This plate joins a slewing drive to the head of a vacuum lifter. All positions are from the drive's axis.

In front, the drive's flat rear face is Ø272. It has eight M12 threads on a radius of 96 mm, at 45°, 75°, 105° and 135° above and below the level line, and two Ø8 dowels on the same radius on that line. Behind, two level plates are welded on, 170 mm wide and 15 mm thick, with inner faces 26 mm above and below the axis.

A rotary union's shaft, Ø36 with two upright flats 30 mm apart, passes through the middle. It must be kept from turning, yet float 1 mm each way, since the union is centred elsewhere.

A 600 kg pane gives 1.6 kN m of bending and 7 kN of shear; turning adds up to 1.2 kN m about the axis. 150 a year.

Bending reaches the drive through the bolts above and below the welded plates. Those bolts lie 80 mm from the axis on average, so each group pulls with 1.6 / 0.16 = 10 kN, about 39 mm beyond the weld. That is 0.39 kN m over a chord of 221 mm. At 12 mm thick the stress is 74 N/mm², which suits S355.

The plate is a laser-cut disc of 236 mm. It stays inside the drive's face and leaves 22 mm from the bolts' centres to the edge. The bolt holes are 13.5 mm, so they only clamp. Centring belongs to the two Ø8 dowel holes, reamed after welding because the heat moves them.

The window in the middle is 32 × 38 mm. It gives the shaft 1 mm on every side and still catches its flats, so the plate stops the shaft without fighting the union's own centring.

CAD program (OpenSCAD, mm):

```openscad
// Hub plate.

$fn = 96;

CLEAR_12 = 13.5;  // ISO 273 clearance hole
HUB_PLATE_T = 12;
HUB_PLATE_D = 236;
SWIVEL_D = 36;
SWIVEL_FLATS = 30;
SWIVEL_PLAY = 2;
HUB_BOLT_R = 96;
HUB_BOLTS = [for (side = [-1, 1], a = [45, 75, 105, 135]) polar(HUB_BOLT_R, side * a)];
DOWEL_D = 8;
HUB_DOWELS = circle_of(HUB_BOLT_R, 2);

function polar(r, angle) = [r * cos(angle), r * sin(angle)];

function circle_of(r, count, first = 0) =
    [for (k = [0 : count - 1]) polar(r, first + 360 * k / count)];

module holes(d, spots) {
    for (spot = spots)
        translate(spot) circle(d = d);
}

module oblong(size, r) {
    offset(r = r)
        square([size.x - 2 * r, size.y - 2 * r], center = true);
}

linear_extrude(height = HUB_PLATE_T)
    difference() {
        circle(d = HUB_PLATE_D, $fn = 360);
        oblong([SWIVEL_FLATS + SWIVEL_PLAY, SWIVEL_D + SWIVEL_PLAY], 3);
        holes(CLEAR_12, HUB_BOLTS);
        holes(DOWEL_D, HUB_DOWELS);
    }
```
